Design the middle layer of a micro servo's body, 20,000 a year. It holds the motor, sensor and gear axles, and must carry off 1.2 W of motor heat in still air.

Datum: centre of the lower joint face, x along the body, z up.

- Covers: outline 23.8 × 12 mm, R1, joint faces at z 0 and 13.2. The upper one has a round-ended room 22.1 × 10.3 to locate in, with ribs at x 3.05 to 3.65 reaching in to y ±4.5. The lower has 0.9 pegs, 1 high, at (0.9, ±4.95).
- Screws: 1.2, at (±10.4, ±4.5).
- Motor: 10 × 12, x 5.91, front at z 10.6, nose 3.96 × 0.8; bonded.
- Sensor: top at z 10, 3.2 high, R5.1 about x -5.9, square end at x -0.6 with R2.1 corners.
- Bush: 3.03 × 1.65, flange 4 × 0.3, top at z 11.7, x -5.9; 85 N sideways.
- Gear pin: 1.2, x 0.08, foot at z 10.6; 50 N.
- Wheels: 9.84 across, from z 11.8 on the gear pin and 12.6 over the bush.

The heat and the two press seats ask for metal, and walls under 1 mm with accurate bores ask for cutting. I mill it from 6061-T6 bar and anodise it.

A deck divides the piece. Its top is sunk 1.5 mm below the upper face, so the lowest wheel runs wholly inside the case. Both wheels have pockets of R5.1, 0.18 mm clear of their tips. The deck is 1.7 mm thick at the bush, which then ends 0.05 mm above the sensor. Over the motor and under the gear pin it is 1.1 mm, because the motor's front and the pin's foot lie higher, at z 10.6.

The motor's bore is 10.1 mm: 0.05 mm a side for glue, with 0.95 mm of wall left. The nose hole of 4.0 mm centres the motor.

Three lips, 0.4 mm high, locate the upper cover: one round the motor end, whose tips meet the ribs, and one on each side between the wheels. Peg holes are 1.0 mm and screw holes 1.4 mm.

The model, in build123d:

```python
"""Middle case."""

from collections import namedtuple
from build123d import *

length = 23.8
width = 12.0
corner_r = 1.0
case_h = 13.2
wall = 0.85
room_r = width / 2 - wall
backlash = 0.015  # off each gear's tooth
motor_backlash = 0.045  # off the lower wheel's instead: the motor is bonded wherever it lies in its nose's play
Gear = namedtuple("Gear", "module teeth shift tip_d face pressure_angle backlash", defaults=[20, backlash])
motor_pinion = Gear(0.3, 7, 0.6, 2.92, 1.5)
lower_wheel = Gear(0.3, 32, -0.6, 9.84, 0.6, backlash=motor_backlash)
top_pinion = Gear(0.4, 7, 0.55, 3.88, 3.8, 25)
output_wheel = Gear(0.4, 23, -0.55, 9.58, 3.5, 25)
centres_in = 0.02  # the shafts stand this much closer, since the load pushes each gear out in its play
pin_press = 0.02
output_x = (width - length) / 2
pin_x = output_x + output_wheel.module * (output_wheel.teeth + top_pinion.teeth) / 2 - centres_in
motor_x = pin_x + motor_pinion.module * (motor_pinion.teeth + lower_wheel.teeth) / 2 - centres_in
deck_z, deck_t, well_t = -1.5, 1.7, 1.1  # the deck is thinner over the motor
ceiling_z, well_z = deck_z - deck_t, deck_z - well_t
lead_in = 0.15
pin_d = 1.2
pin_seat_d = pin_d - pin_press
bush_d = 3.0
bush_flange_t = 0.3
bush_recess_d = 4.1
screw_inset = 1.5
screw_hole_d = 1.4
screw_spans = length - 2 * screw_inset, width - 2 * screw_inset
motor_bore = 10.1
nose_bore = 4.0
pot_l = 10.4
pot_play = 0.05
bay_end_x, bay_r = output_x - room_r + pot_l + 2 * pot_play, 2.1
window_w = 8.2
lip_h = 0.4
lip_r = room_r - 0.05
lip_inner_r = 4.4
side_lip_x, side_lip_l, end_lip_x = (output_x + pin_x) / 2, 2.2, 3.7
wheel_pocket_r = 5.1
peg_x = 0.9
peg_pitch = 9.9
peg_hole_d = 1.0
peg_hole_l = 1.5
ON_BASE = (Align.CENTER, Align.CENTER, Align.MIN)


def level(part, z):
    """The edges that lie at one height."""
    return part.edges().filter_by(lambda e: all(abs((e @ t).Z - z) < 1e-4 for t in (0, 0.5, 1)))


def d_shape(r, end_x, corner):
    """Round about the output axis, and square toward the motor."""
    with BuildSketch(mode=Mode.PRIVATE) as plan:
        Circle(r)
        Rectangle(end_x, 2 * r, align=(Align.MIN, Align.CENTER))
        fillet(plan.vertices().group_by(Axis.X)[-1], corner)
    return plan.sketch


def case_cavity():
    """The plan of the potentiometer's bay, the motor's bore and the window between them."""
    with BuildSketch(mode=Mode.PRIVATE) as plan:
        with Locations((output_x, 0)):
            add(d_shape(room_r, bay_end_x - output_x, bay_r))
        with Locations((motor_x, 0)):
            Circle(motor_bore / 2)
        Rectangle(motor_x - output_x, window_w)
    return plan.sketch


def motor_well():
    """The plan of the cavity's deeper part: the motor's bore, and a bay under the gear pin."""
    with BuildSketch(mode=Mode.PRIVATE) as plan:
        with Locations((motor_x, 0)):
            Circle(motor_bore / 2)
        SlotCenterPoint((motor_x / 2, 0), (pin_x + pin_d, 0), 2 * bay_r)
    return plan.sketch


def deck_pocket():
    """The plan of the sunken gear deck."""
    with BuildSketch(mode=Mode.PRIVATE) as plan:
        SlotCenterToCenter(-2 * output_x, 2 * lip_inner_r)
        with Locations((output_x, 0), (pin_x, 0)):
            Circle(wheel_pocket_r)
    return plan.sketch


lip_gaps = (-length / 2, side_lip_x - side_lip_l / 2), (side_lip_x + side_lip_l / 2, end_lip_x)

with BuildPart() as case:
    with BuildSketch():
        RectangleRounded(length, width, corner_r)
    extrude(amount=case_h)
    # Lips that locate the top cover: one round the motor end, and one each side between the wheels
    with BuildSketch(Plane.XY.offset(case_h)):
        SlotCenterToCenter(-2 * output_x, 2 * lip_r)
    extrude(amount=lip_h)
    chamfer(level(case, case_h + lip_h), lead_in)
    for start, end in lip_gaps:
        with Locations(((start + end) / 2, 0, case_h)):
            Box(end - start, width, lip_h, align=ON_BASE, mode=Mode.SUBTRACT)
    extrude(Pos(Z=case_h + deck_z) * deck_pocket(), amount=lip_h - deck_z, mode=Mode.SUBTRACT)
    extrude(case_cavity(), amount=case_h + ceiling_z, mode=Mode.SUBTRACT)
    extrude(motor_well(), amount=case_h + well_z, mode=Mode.SUBTRACT)
    # Seats of the bush, the gear pin and the motor's nose
    with Locations((output_x, 0, case_h + deck_z)):
        CounterBoreHole(bush_d / 2, bush_recess_d / 2, bush_flange_t, deck_t)
    with Locations((pin_x, 0, case_h + deck_z)):
        Hole(pin_seat_d / 2, well_t)
    with Locations((motor_x, 0, case_h + deck_z)):
        Hole(nose_bore / 2, well_t)
    with GridLocations(*screw_spans, 2, 2):
        Cylinder(screw_hole_d / 2, case_h, align=ON_BASE, mode=Mode.SUBTRACT)
    with Locations((peg_x, 0)), GridLocations(0, peg_pitch, 1, 2):
        Cylinder(peg_hole_d / 2, peg_hole_l, align=ON_BASE, mode=Mode.SUBTRACT)

result = case.part
```
